A bait boat's hopper is open to the lake, and this seal keeps that water out of the dry hull where the upper shell meets the lower one. It lies in a closed groove, 3.8 mm wide at its floor and 5 mm deep, whose middle line is a 123 x 136 mm rectangle with 10 mm corner radii; the upper shell's edge, about 2.3 mm wide, enters the groove and stops 2.3 mm above its floor. It sees splashes and a few centimetres of water at most, stays squeezed for years, must survive the shell being taken off for repairs, and is needed 3,000 times a year.

Years under squeeze call for a rubber that takes little set, so the seal is silicone. It is compression moulded as an endless ring, because a butt joint in a cut cord would be the first place to leak.

The section is 2.8 mm wide and 3 mm high. Closing the shells to 2.3 mm squeezes it by 0.7 mm, or 23%. Rubber changes shape but not volume: the section has 7.4 mm2 and the closed groove 3.8 x 2.3 = 8.7 mm2, so it has room to spread. Chamfers of 0.7 mm on all four edges leave flats 1.4 mm wide, which press harder than the full width would, and help the ring into its groove. The ring follows the groove's middle line, so it lies in place without being stretched.

CAD program (CadQuery, mm):

```python
"""Well seal."""

import cadquery as cq

SEAL_W = 2.8
SEAL_H = 3
WAIST = (61.5, 61.5, 72, 208, 10)  # middle of the seal between the upper and the lower shell


def outline(shape, height, grow=0):
    """A trapezium with round corners: half widths aft and forward, aft and forward end, radius."""
    aft, fore, y0, y1, radius = shape
    corners = [(-aft - grow, y0 - grow), (aft + grow, y0 - grow), (fore + grow, y1 + grow), (-fore - grow, y1 + grow)]
    return (
        cq.Workplane("XY")
        .polyline(corners)
        .close()
        .extrude(height)
        .edges("|Z")
        .fillet(max(radius + grow, 0.3))
    )


seal = outline(WAIST, SEAL_H, SEAL_W / 2).cut(outline(WAIST, SEAL_H, -SEAL_W / 2))
seal = seal.faces("<Z or >Z").edges().chamfer(0.7)

result = seal
```
